Crews judge the drone's heading by the lights at its arm tips. We need the window that lets this light out and keeps rain off the electronics.

The opening lies in the tip's end face, half in an upper and half in a lower shell. Each half of the face is flat and leans back 1° from the joint. It is 26.1 mm high, 10 mm wide at mid-height and 9.1 mm at top and bottom. The upper wall is 1.8 mm thick. The flat face is 17 mm wide before its corners round off. A circuit board with the lights stands about 8 mm behind the wall's inside. Three motor leads pass in front of it, less than 0.5 mm behind the wall's inside.

It goes in from outside after the shells are closed, and faces sun, rain and knocks in the transport case. Four an aircraft, 80,000 a year.

Clear and hard to break points to polycarbonate, moulded in one piece. It must be a UV-stabilised grade, as the plain one yellows and grows brittle in the sun.

The lens is a cap with a plug behind it. The plug, 8.8 × 25.8 mm, enters the tapered opening with 0.15 mm a side at its tight ends, which centres it across the joint of the two shells. The plug and the two shells can each vary by about 0.1 mm, 0.3 mm in all, which this gap just takes up. A plug of 9 × 26 mm would have only 0.05 mm a side, and some wouldn't go in. It is 1.8 mm deep, like the wall, so it stays about 0.3 mm clear of the motor leads.

The cap measures 13 × 31 mm and is 2 mm thick. It overlaps the plug by 2.1 mm at the sides and 2.6 mm at the ends. That gives a rim for adhesive all round, and it still fits on the 17 mm flat. As the face leans back from the joint, the cap stands about 0.3 mm off it at the ends, and the adhesive must fill that gap to keep rain out. Its edges lean in by only 20° from square, so the cap stands out as a steep 2 mm step, and a case lining would catch on a sharp rim. So the rim is rounded by 1 mm. Two shallow domes, 8.4 mm across and 0.8 mm high, stand on the outside. The mould parts under the cap.

The model, in build123d:

```python
"""Light lens. z = 0 lies under the cap; z points out of the arm tip, and y runs up its end face."""

from build123d import *

LENS = (9, 26)  # nominal size of the opening
PLUG = (8.8, 25.8)  # leaves 0.15 a side at the opening's tight ends
Z = Vector(0, 0, 1)


def rounded(points, radii, inset=0):
    """A polygon with rounded corners, shrunk all round by inset."""
    radii = radii if isinstance(radii, (list, tuple)) else [radii] * len(points)
    turning = sum(a[0] * b[1] - a[1] * b[0] for a, b in zip(points, [*points[1:], points[0]]))
    with BuildSketch(mode=Mode.PRIVATE) as outline:
        Polygon(*(points if turning > 0 else points[::-1]), align=None)
        for point, radius in zip(points, radii):
            if radius:
                fillet(outline.vertices().sort_by_distance((*point, 0))[0], radius)
        if inset:
            offset(amount=-inset)
    return outline.sketch


def oblong(x0, x1, y0, y1, radius=0):
    return rounded([(x0, y0), (x1, y0), (x1, y1), (x0, y1)], radius)


def block(sketch, start, end, draft=0, plane=Plane.XY, mode=Mode.ADD, edge=0):
    """The sketch extruded from start to end along the plane's normal, narrowing by the draft; edge rounds the far rim."""
    way = Axis((0, 0, 0), (0, 0, end - start))
    solid = extrude(sketch, abs(end - start), way.direction, mode=Mode.PRIVATE).solid()
    if draft:
        solid = solid.draft(solid.faces().sort_by(way)[1:-1], Plane((0, 0, 0), z_dir=way.direction), draft)
    if edge:
        solid = solid.fillet(edge, solid.faces().sort_by(way)[-1].edges())
    solid = solid.moved(plane.offset(start).location)
    if mode != Mode.PRIVATE:
        add(solid, mode=mode, clean=False)
    return solid


def turned(profile, at=(0, 0, 0), way=Z, mode=Mode.ADD):
    """A profile of (radius, height) revolved about an axis; at is one place, or a list of them for a pattern."""
    solid = revolve(rounded(profile, 0).face().moved(Plane.XZ.location), Axis.Z, mode=Mode.PRIVATE).solid()
    solids = [solid.moved(Plane(place, z_dir=way).location * Rot(0, 0, 17)) for place in (at if isinstance(at, list) else [at])]
    if mode != Mode.PRIVATE:
        add(solids, mode=mode, clean=False)
    return solids[0]


with BuildPart() as lens:
    block(oblong(-LENS[0] / 2 - 2, LENS[0] / 2 + 2, -LENS[1] / 2 - 2.5, LENS[1] / 2 + 2.5, 3), 0, 2, 20, edge=1)  # no sharp rim to catch a case lining
    block(oblong(-PLUG[0] / 2, PLUG[0] / 2, -PLUG[1] / 2, PLUG[1] / 2, 0.5), 0, -1.8)
    turned([(0, 2), (4.2, 2), (3.2, 2.5), (0, 2.8)], [(0, side * LENS[1] / 4, 0) for side in (1, -1)])

result = lens.part
```
